A gearbox in a wet car door needs a lid with a seal round its turning output hub.

Heights are from the base plate that the gearbox is screwed to, and all diameters share the hub's axis. The housing is black glass-filled PBT. Its chamber is 56.8 mm wide, and round the mouth an annular land, 56.8 to 60 mm, faces the base at a height of 1.5 mm. This land is the crest of a rib 0.4 mm high. Screw feet limit the lid to 61.2 mm. The hub has a 27 mm land up to a height of 5 mm and a 29.8 mm flange above that. A 48 mm disk turns at 6.6 mm. The seal is a 27 x 2 mm O-ring.

The lid never has to come off. It must keep out water from -30 to 80 °C and hold grease in, at 100,000 a year and little cost.

Because the lid stays shut for good, it is welded, which saves screws and a second seal. It is moulded in unpigmented PBT with 30 % glass, which lets a laser through to the black housing. The rim is only 1 mm thick for the beam's sake, and 60.8 mm wide, so that it covers the land.

A 56.6 mm step, 1 mm high, enters the chamber and centres the lid before welding. That matters because the lid also positions the seal.

The O-ring sits in a 30.5 mm gland. Against the 27 mm land that is 1.75 mm of depth for a 2 mm cord, a squeeze of 12.5 %. A wall 2 mm thick round the gland rises to 5.8 mm above the base when the lid is laid on. The weld melts half of the 0.4 mm rib, so the lid sinks 0.2 mm towards the disk; the wall then ends at 6.0 mm and clears the disk by 0.6 mm. The gland's mouth flares at 20 degrees, so that the ring slides in without being cut. A floor with a 27.6 mm hole holds the ring on the outside, and the hub's flange holds it on the inside.

The part in CadQuery (millimetres):

```python
"""Gear cover. Z = 0 is its outer face, COVER_Z above the base plate before welding; +Z points into the housing."""

import cadquery as cq

CHAMBER_R = 28.4
COVER_R, COVER_Z, COVER_T, COVER_RIM_T = 30.4, 0.5, 2, 1  # the rim is thin, to pass the laser's beam
SEAL_D = 27
GLAND_D = 30.5
GLAND_TOP = 5.8
LEAD_IN = (0.45, 1.25)  # 20 degrees, on each edge that an O-ring passes (ISO 3601-2)


def turned(profile):
    """A solid of revolution about Z, from (radius, z) corners."""
    return cq.Workplane("XZ").polyline(profile).close().revolve(360, (0, 0, 0), (0, 1, 0))


(flare, run), top = LEAD_IN, GLAND_TOP - COVER_Z
cover = (
    cq.Workplane("XY")
    .circle(CHAMBER_R - 0.1)  # centres it in the chamber
    .extrude(COVER_T)
    .faces(">Z")
    .workplane()
    .circle(GLAND_D / 2 + COVER_T)
    .extrude(top - COVER_T)
)
# the foot of the gland's wall
cover = cover.faces("|Z").faces("<Z[1]").edges(cq.selectors.RadiusNthSelector(0)).fillet(1)
cover = cover.union(cq.Workplane("XY").circle(COVER_R).extrude(COVER_RIM_T))
cover = cover.cut(
    turned([(0, COVER_T), (GLAND_D / 2, COVER_T), (GLAND_D / 2, top - run), (GLAND_D / 2 + flare, top), (0, top)])
)  # gland for the 27 x 2 O-ring
cover = cover.faces("<Z").workplane(origin=(0, 0, 0)).hole(SEAL_D + 0.6)

result = cover
```
